- Housing in which a shuttle parts single M3 x 8 pan head screws from two lanes and brings them to two hoses. 40 a year.
- Datum: mounting plate's top, on the shuttle's axis, midway between lanes; x points to the track.
- The vibrating track ends at x 17.5. Lanes at y ±12; heads (5.6 across) slide at height 16.
- Shuttle: 8.9 wide, 11.9 high, y -23 to 34, upright corners at its -y end rounded 3.6, moving 15 toward -y. Its own notches receive the heads 3.1 below its top.
- Hose spigots from below at x 7.5, y -27 and -3, with plugs 8 across, 5 long.
- Cylinder on the axis at the +y end: M8 x 1 nose, 8 long, 39 N.
- Two air fittings, M5, opposite the spigots.
- Plate: M4 screws at (0, -44) and (10, 26); 4 mm dowels at (10, -38) and (10, 36).
- A flat lid closes the top, with M3 screws at (±8.5, -45) and (±8.5, 44).

All paths meet in one block, 29 x 100 x 18.7 mm, so their positions come from the milling machine and not from assembly. It is 16MnCr5, case hardened against the rubbing screws and nickel plated.

The shuttle's channel is 9 mm wide and 12 mm deep and open at the top for milling. It ends at y -38, which stops the shuttle with its notches at the wells.

Each lane goes on as a 3.4 mm groove with a wider way for the heads. They slide at 15.7 mm, 0.3 mm below the track, so no head meets a step. The grooves flare by 0.5 mm a side at the mouth, and the block ends 0.5 mm short of the moving track.

From the channel, 6.2 mm ways lead sideways into the wells, which are bored 6.1 mm through the floor and widened below for the spigots. M5 ports face them across the channel. The dowel holes are 4.1 mm, which allows for growth in hardening.

CAD program (CadQuery, mm):

```python
"""Right escapement body."""

import cadquery as cq

SIDES = (-1, 1)
PITCH = {3: 0.5, 4: 0.7, 5: 0.8, 6: 1, 8: 1.25, 10: 1.5}
CORE = {3: 2.5, 4: 3.3, 5: 4.2, 6: 5, 8: 6.8, 10: 8.5}
PLATE_T = 15
BRIDGE_Z = 993
BRIDGE_TOP = BRIDGE_Z + PLATE_T
FEED_BORE = 6.2
SPIGOT_PLUG = 8
SPIGOT_PLUG_L = 5
LANE_PITCH = 24
LANE_Z = 1024
LANES = (-LANE_PITCH / 2, LANE_PITCH / 2)
GROOVE_W = 3.4
HEAD_ROOM = 3
STEP_DOWN = 0.3  # from the track down to this block
FLARE = 0.5
GATE_IN = 12
GATE_OUT = 17
GATE_Y = (-50, 50)
GATE_H = LANE_Z - STEP_DOWN + HEAD_ROOM - BRIDGE_TOP
SHUTTLE_W, SHUTTLE_H, SHUTTLE_Y, SHIFT = 9, 12, (-23, 34), 15
DROP_X = 7.5
DROP_D = 6.1
GATE_AXIS_Z = GATE_H - SHUTTLE_H / 2
GATE_SCREWS = [(s * 8.5, y) for s in SIDES for y in (-45, 44)]
GATE_FIXINGS, GATE_DOWELS, GATE_DOWEL_HOLE = [(0, -44), (10, 26)], [(10, -38), (10, 36)], 4.1  # from below; x toward the track


def block(x, y, z):
    """A block; each size is a span."""
    (x0, x1), (y0, y1), (z0, z1) = x, y, z
    return cq.Workplane("XY", origin=(x0, y0, z0)).box(x1 - x0, y1 - y0, z1 - z0, centered=False)


def drill(plane, origin, points, d, depth):
    """Round cutters along the plane's normal; a negative depth runs against it."""
    return cq.Workplane(plane, origin=origin).pushPoints(points).circle(d / 2).extrude(depth)


floor, wells = GATE_H - SHUTTLE_H, [(DROP_X, y - SHIFT) for y in LANES]
top, bottom = (0, 0, GATE_H), (0, 0, 0)

gate = block((-GATE_IN, GATE_OUT), GATE_Y, (0, GATE_H))
gate = gate.cut(
    block((-SHUTTLE_W / 2, SHUTTLE_W / 2), (SHUTTLE_Y[0] - SHIFT, SHUTTLE_Y[1] + 4), (floor, GATE_H))
    .edges("|Z")
    .fillet(3.5)
)

# Slots from the shuttle to the wells
gate = gate.cut(
    cq.Workplane("XY", origin=(0, 0, floor))
    .pushPoints([(x / 2, y) for x, y in wells])
    .slot2D(DROP_X + FEED_BORE, FEED_BORE)
    .extrude(SHUTTLE_H)
)
gate = gate.cut(drill("XY", bottom, wells, DROP_D, floor))
gate = gate.cut(drill("XY", bottom, wells, SPIGOT_PLUG, SPIGOT_PLUG_L + 0.3))

for y in LANES:
    gate = gate.cut(block((0, GATE_OUT), (y - GROOVE_W / 2, y + GROOVE_W / 2), (floor, GATE_H)))
    # The groove widens toward its mouth
    half = [(GATE_OUT - 4, GROOVE_W / 2), (GATE_OUT, GROOVE_W / 2 + FLARE)]
    gate = gate.cut(
        cq.Workplane("XY", origin=(0, 0, floor))
        .polyline([(x, y + w) for x, w in half] + [(x, y - w) for x, w in half[::-1]])
        .close()
        .extrude(SHUTTLE_H)
    )
    gate = gate.cut(
        block((0, GATE_OUT), (y - FEED_BORE / 2 - FLARE, y + FEED_BORE / 2 + FLARE), (GATE_H - HEAD_ROOM, GATE_H))
    )
    # M5 port for the blast
    gate = gate.cut(drill("YZ", (-GATE_IN, 0, 0), [(y - SHIFT, GATE_AXIS_Z)], 5, GATE_IN - SHUTTLE_W / 2))

gate = gate.cut(drill("XZ", (0, GATE_Y[1], 0), [(0, GATE_AXIS_Z)], 8, 16))  # M8 x 1 for the cylinder

# Blind threads, with the tap drill three pitches deeper
gate = gate.cut(drill("XY", top, GATE_SCREWS, 3, -7))
gate = gate.cut(drill("XY", top, GATE_SCREWS, CORE[3], -(7 + 3 * PITCH[3])))
gate = gate.cut(drill("XY", bottom, GATE_FIXINGS, 4, 7))
gate = gate.cut(drill("XY", bottom, GATE_FIXINGS, CORE[4], 7 + 3 * PITCH[4]))
gate = gate.cut(drill("XY", bottom, GATE_DOWELS, GATE_DOWEL_HOLE, 8))

result = gate
```
